A drone's battery slides out forwards. With its handle folded, a lobe on the handle stands up through the drone's nose plate, and this part holds the lobe and so the battery.

Datum: the middle of the plate's opening, on the plate's top face.
- The plate is 2 mm thick, its opening 25 mm across and 19 mm long. Its front edge is 15.3 mm ahead.
- Two 3.4 mm holes in the plate lie 25.7 mm behind, 29 mm to each side.
- The lobe is nylon, 20 mm wide and 8 mm thick, and stands 3.5 mm above the plate. Its front face is 8.3 mm ahead; when unlocked it swings back to 7 mm behind.
- From one aircraft to the next the lobe stands up to 1 mm further forward or back. The battery must not rattle.
- Load: a 3.1 kg battery at 3 g, 91 N forwards.
- Outdoor use; 120 a year.

The lobe's place varies by 1 mm either way, so the edge that stops it has to be adjustable. That calls for a separate flat piece on top of the plate, set once at assembly.

It is laser-cut from 1.5 mm 5052-H32 sheet, tumbled and anodised. The window is 23 x 17 mm: 1.5 mm of play to each side of the lobe, its front edge 0.2 mm ahead of the lobe, and its rear edge clear of the swing.

The web in front of the window is 5.8 mm deep. With 91 N spread over its 23 mm span, the moment is 91 x 23 / 8 = 262 N mm, which gives 31 MPa.

The two screw holes are slots with 2 mm of travel fore and aft. The load runs along them, so the screws hold by clamping: 1 kN each at a friction of 0.15 carries 300 N. The outline narrows from 72 mm at the screws to 42 mm at the front.

The part in CadQuery (millimetres):

```python
"""Latch keeper. The middle of the plate's opening is at x = 0, y = -227.7, and the plate's top face at z = 0; forward is -y."""

import cadquery as cq

CLEAR = {2: 2.4, 2.5: 2.9, 3: 3.4, 4: 4.5}  # clearance holes
NOSE_Y = -243
KEEPER_X, KEEPER_Y, KEEPER_T = 29, -202, 1.5
KEEPER_SET = 2  # its slots take up the battery's end play
KEEPER_SCREWS = [(-KEEPER_X, KEEPER_Y), (KEEPER_X, KEEPER_Y)]
LATCH_SLOT = (21, 17, -227.7)  # the window: 2 less than its width, its length, its middle


def both_sides(points):
    """An outline's right half, followed by its mirror image."""
    return [*points, *((-x, y) for x, y in reversed(points))]


window = (
    cq.Workplane("XY", origin=(0, LATCH_SLOT[2], 0))
    .rect(LATCH_SLOT[0] + 2, LATCH_SLOT[1])
    .extrude(KEEPER_T)
    .edges("|Z")
    .fillet(1)
)

keeper = (
    cq.Workplane("XY")
    .polyline(both_sides([(LATCH_SLOT[0], NOSE_Y + 1), (KEEPER_X + 7, KEEPER_Y - 4), (KEEPER_X + 7, KEEPER_Y + 6)]))
    .close()
    .extrude(KEEPER_T)
    .edges("|Z")
    .fillet(4)
    .cut(window)
    .pushPoints(KEEPER_SCREWS)
    .slot2D(KEEPER_SET + CLEAR[3], CLEAR[3], 90)
    .cutThruAll()
)

result = keeper
```
